The tray of our robot stands on a 60 mm tube. A barrel-shaped cover in two halves hides the tube; please do the front half.

Heights are from the floor, other sizes from the tube's axis. The halves are bonded along an upright plane through that axis. The rear half's edges lie 81 mm to each side at the foot, 90 at 410 high and 86 at the top. The deck's floor is at 307 and the foot will be bedded there in sealant. Overhead, the tray's support plate is at 544. Just under it an aluminium plate, reaching 82.4 aside and 106.4 forward, centres the cover. A 120 mm flange with screw heads surrounds the tube's foot. On the deck's floor lies a 2 mm inset, whose opening leaves 0.8 mm round the cover's foot.

The cover carries no load, but staff will grab it and wipe it, and drinks run down it. It is painted together with the rear half. 60 a year.

A barrel is narrower at both ends than in the middle, so it can't be drawn off a form lengthwise. Split along its axis, each half comes off sideways. I vacuum-form this half in ABS, and let its sides lean in by 3 degrees from the joint so that it releases. The 3 mm drawn is the finished wall, not the sheet: with its two ends the form has about 1100 cm² of skin on a footprint of 410, so sheet thins 2.7 times on average, and 3 mm would leave 1.1. I take 8 mm sheet, over a male form so that the inside keeps its size. Laid straight over the form, the sheet would stay thick in front and leave little for the joint, so it is first blown into a bubble, which thins it more evenly. The wall is still thinnest at the joint, so measure it there on the first one before any are bonded. In front it may stay thicker than drawn, and the inset leaves only 0.8 mm: file the lowest 2 mm back to a 3 mm wall from outside, where the sealant hides it.

At the joint it follows the rear half: 81, 90 and 86 mm. Forward it reaches 107 at the foot, 115 at 410 high and 110 at the top, where it passes the centring plate with 0.6 mm of play.

The lowest 45 mm round in by 6 mm toward the foot, which still clears the flange. The half runs from 307.15 to 542.8 mm: a thin bed for sealant below, and 1.2 mm free above, so the tray's load stays on the tube. The joint's edge is cut back by 0.075 mm, half the bond's thickness.

CAD program (CadQuery, mm):

```python
"""Front sleeve."""

import math
import cadquery as cq

WALL = 3
BASE_Z = 65
BASE_T = 5
PLATE_T = 4
POST_L = 112
FLOOR = BASE_Z + BASE_T
MIDDLE_Z = FLOOR + POST_L
MIDDLE_TOP = MIDDLE_Z + PLATE_T
TOP_Z = MIDDLE_TOP + POST_L
TOP_T = 6
TOP = TOP_Z + TOP_T
TRAY_Z = 549
MAT_T = 1
TRAY_PLATE_T = 4
MAT_Z = TRAY_Z - MAT_T
COLUMN_TOP = MAT_Z - TRAY_PLATE_T
SLEEVE_FULL, SLEEVE_DRAFT, SLEEVE_GLUE = {"front": 3.5, "rear": 2.7}, 3, 0.15
SLEEVE = [(TOP + WALL + SLEEVE_GLUE, 87, 113), (410, 90, 115), (COLUMN_TOP - 1.2, 86, 110)]  # z, half width, half depth
SLEEVE_TUCK, SLEEVE_TUCK_H = 6, 45  # it rounds in at its foot


def parabola(rows, z, column):
    """One column of a table of three rows, read at the height z on one bow."""
    return sum(row[column] * math.prod((z - other[0]) / (row[0] - other[0]) for other in rows if other is not row) for row in rows)


def sleeve_points(half, z, inset):
    """One half of the column's section at a height, from side to side: a full ellipse that leans in from the joint."""
    low = max(1 - (z - SLEEVE[0][0]) / SLEEVE_TUCK_H, 0)
    tuck, slope = SLEEVE_TUCK * low**3, 3 * SLEEVE_TUCK / SLEEVE_TUCK_H * low**2
    a, b, n = parabola(SLEEVE, z, 1) - tuck, parabola(SLEEVE, z, 2) - tuck, SLEEVE_FULL[half]
    lean, way = math.tan(math.radians(SLEEVE_DRAFT)), -1 if half == "front" else 1

    def point(turn):
        c, s = math.cos(math.radians(turn)), math.sin(math.radians(turn))
        r = (abs(c / a) ** n + abs(s / b) ** n) ** (-1 / n)
        return cq.Vector(r * c * (1 - lean * r * s / a), way * r * s)

    points = []
    for turn in range(0, 181, 10):
        along = (point(turn + 0.1) - point(turn - 0.1)).normalized()
        p = point(turn) + cq.Vector(-along.y, along.x) * (way * inset * math.hypot(1, slope))
        points.append((p.x, p.y if turn % 180 else 0))
    return points


def sleeve_body(half, inset, past=0):
    """With past, it runs on beyond both ends and the joint."""
    z0, z1, way = SLEEVE[0][0] - past, SLEEVE[-1][0] + past, 1 if half == "front" else -1
    flare = past * math.tan(math.radians(SLEEVE_DRAFT))
    sections = []
    for k in range(11):
        z = z0 + (z1 - z0) * (k / 10) ** 1.6
        points = sleeve_points(half, z, inset)
        section = cq.Workplane("XY", origin=(0, 0, z)).spline(points)
        if past:
            section = (
                section
                .lineTo(points[-1][0] - flare, way * past)
                .lineTo(points[0][0] + flare, way * past)
            )
        sections.append(section.close().val())
    return cq.Workplane(obj=cq.Solid.makeLoft(sections))


half = "front"

result = (
    sleeve_body(half, 0)
    .cut(sleeve_body(half, WALL, 2))
    .cut(cq.Workplane("XY").box(200, SLEEVE_GLUE, COLUMN_TOP, centered=(True, True, False)))
)
```
